- A small box that holds the cord adjusters slides onto a rail on the forearm cuff of an artificial hand. This piece stops it sliding back off; 100 a year.
- Datum: the box's rear face, measured rearward; heights from the cuff's crown.
- Rail: dovetail 5 wide at the foot, 7.2 from 1.4 up to its top at 1.8. Full height to 5 behind the datum, then sloping down to nothing at 6.8.
- Notches: both flanks of the rail are cut in to 4 wide from 0 to 2.1.
- Above: three screw heads, 4.2 across, centred 5.5 high at 6.1 pitch. A screwdriver reaches them from straight behind.
- Load: the cords pull the box forward, away from this piece. It sees only handling.
- Fitted from behind by hand and removable for service, without tools if possible.
- The cuff offers 26 mm of free length.

With no working load rearward, the box needs only a light catch, and the notches show where. I make a fork that slides along the rail from behind until its barbs drop in. It is PLA, printed solid and flat, so that the legs spring along the beads.

The clip is 11 × 9 mm and 3 high, which passes 0.4 under the screw heads. Its channel follows the dovetail with 0.2 mm of play, so it can't lift off. At the front each leg has a barb 1.8 long that catches by 0.32, with a sloped lead-in. The notch is 2.1 long, leaving 0.5 of end play, which does no harm, as the cords hold the box forward.

Square rear shoulders would lock the barbs in the notches until each leg was spread by 0.32, which fingers can't do, and the wish for no tools would be missed. So the rear shoulders slope too: from the barb's crest, 1.2 behind the datum, back to the channel's width at 1.8. That is 0.52 in 0.6, or 41°. Friction of PLA on PLA adds some 17 to 27°, which makes 58 to 68° and stays well short of the 90° at which the barbs would lock. For service, hook a nail into the slot behind the channel and pull the clip straight back.

Short stiff legs would crack when spread. So a slot 2.4 wide with round ends lies behind the channel, and the legs spring on the 1.4 mm bow that remains round it. With PLA at 3000 MPa, spreading a leg by 0.32 takes about 0.32 × 3000 × 0.69 / (7.1² × 4.8) = 2.7 N. The clip then comes off at some 2 × 2.7 × tan 58 to 68° = 9 to 14 N, which a nail can pull. The rear corners are rounded for the finger that pushes it on.

CAD program (FreeCAD, mm):

```python
"""Retaining clip. A fork that is pushed along the rail behind the box until its barbs drop into the notches. The rail backs its legs.
y runs rearward, with the box's rear face at y = 52, and z upward, with the cuff's crown at z = 16."""

import FreeCAD as App
import Part
from FreeCAD import Vector

CUFF_TOP = 16
RAIL_FOOT = 5
RAIL_HEAD = 7.2
RAIL_H = 1.8
BOX_Y = (24, 52)
CLIP_L, CLIP_W, CLIP_H, CLIP_BARB, CLIP_CATCH = 9, 11, 3, 1.8, 0.32
CLIP_BOW, CLIP_RELIEF = 1.4, 2.4  # the bow on which its legs spring, and the round-ended slot inside it


def dovetail(y, play=0, above=0):
    """The rail's section at y."""
    foot, head = RAIL_FOOT / 2 + play, RAIL_HEAD / 2 + play
    side = [(foot, -0.5), (foot, 0), (head, RAIL_H - 0.4), (head, RAIL_H + above)]
    points = [Vector(x, y, CUFF_TOP + z) for x, z in side] + [Vector(-x, y, CUFF_TOP + z) for x, z in reversed(side)]
    return Part.makePolygon(points + points[:1])


def slot(length, width, y, z):
    """The outline of a round-ended slot along x, centred at x = 0."""
    r = width / 2
    x = length / 2 - r
    return Part.Wire([
        Part.LineSegment(Vector(-x, y - r, z), Vector(x, y - r, z)).toShape(),
        Part.Arc(Vector(x, y - r, z), Vector(x + r, y, z), Vector(x, y + r, z)).toShape(),
        Part.LineSegment(Vector(x, y + r, z), Vector(-x, y + r, z)).toShape(),
        Part.Arc(Vector(-x, y + r, z), Vector(-x - r, y, z), Vector(-x, y - r, z)).toShape(),
    ])


front, relief = BOX_Y[1], BOX_Y[1] + CLIP_L - CLIP_BOW - CLIP_RELIEF / 2
clip = Part.makeBox(CLIP_W, CLIP_L, CLIP_H, Vector(-CLIP_W / 2, front, CUFF_TOP))
rear_corners = [e for e in clip.Edges
                if e.BoundBox.ZLength > CLIP_H / 2 and e.CenterOfMass.y > front + CLIP_L / 2]
clip = clip.makeFillet(1.5, rear_corners)
outline = slot(CLIP_W - 2 * CLIP_BOW, CLIP_RELIEF, relief, CUFF_TOP)
clip = clip.cut(Part.Face(outline).extrude(Vector(0, 0, CLIP_H)))
channel = Part.Face(dovetail(front + CLIP_BARB, 0.2, CLIP_H))
clip = clip.cut(channel.extrude(Vector(0, relief - front - CLIP_BARB, 0)))
# Barbs, sloped in front to go on and behind to come off by a nail's pull
sections = [dovetail(front + y, play, CLIP_H) for y, play in ((0, 0.2), (CLIP_BARB - 0.6, -CLIP_CATCH), (CLIP_BARB, 0.2))]
clip = clip.cut(Part.makeLoft(sections, True, True))

result = clip.removeSplitter()
Part.show(result)
```
